- Sheets of this kind form the 55 mm core that carries a servo motor's magnets.
- Shaft: 22.02 mm across, with a groove 4 mm wide whose floor is 9.6 mm from the axis.
- Magnets: two rows of eight along the core. Each has an inner radius of 19 mm and spans 42°, and is 1 mm thick at its edges.
- The second row must stand 7.5° round from the first, to cancel cogging.
- Magnets are glued on by hand and have to find their places without a jig.
- Peak torque 7.1 N m, 3,000 rpm.
- One die only, for 2.2 million sheets a year.

Two magnet rows at different angles would seem to need two sheets. Here one does both. Eight ridges round the 38 mm outside place the magnets, and the pattern sits 3.75° off the tab in the bore. Turned over, the same sheet has it 3.75° the other way, which makes the 7.5°.

The gaps between magnets are 3°, or 1 mm at this radius, so the ridges are 0.8 mm wide. They are 0.6 mm high, below the magnets' 1 mm edges.

The tab is 3.8 mm wide and 1.2 mm high. It fits the 4 mm groove and stays 0.2 mm off its floor, so the 22 mm bore alone centres the sheet, with 0.02 mm of press. A compound die cuts bore, tab and ridges in one stroke, which keeps their angles true to each other. The sheet is 0.5 mm electrical steel.

The model, in CadQuery:

```python
"""Rotor lamination. Its ridges lie half the stagger off its tab, so the second row is the same sheet turned over."""

import cadquery as cq

CORE_BORE = 22
TAB = (3.8, 1.2)  # on the rotor laminations: width and height
SHEET = 0.5
POLES = 8
CORE_D = 38
RIDGE = (0.8, 0.6)
STAGGER = 7.5

ridges = (
    cq.Workplane("XY")
    .polarArray(CORE_D / 2, (STAGGER + 360 / POLES) / 2, 360, POLES)
    .rect(2 * RIDGE[1], RIDGE[0])
    .extrude(SHEET)
)
tab = (
    cq.Workplane("XY")
    .center(0, CORE_BORE / 2)
    .rect(TAB[0], 2 * TAB[1])
    .extrude(SHEET)
)
lamination = (
    cq.Workplane("XY")
    .circle(CORE_D / 2)
    .circle(CORE_BORE / 2)
    .extrude(SHEET)
    .union(ridges)
    .union(tab)
)

result = lamination
```
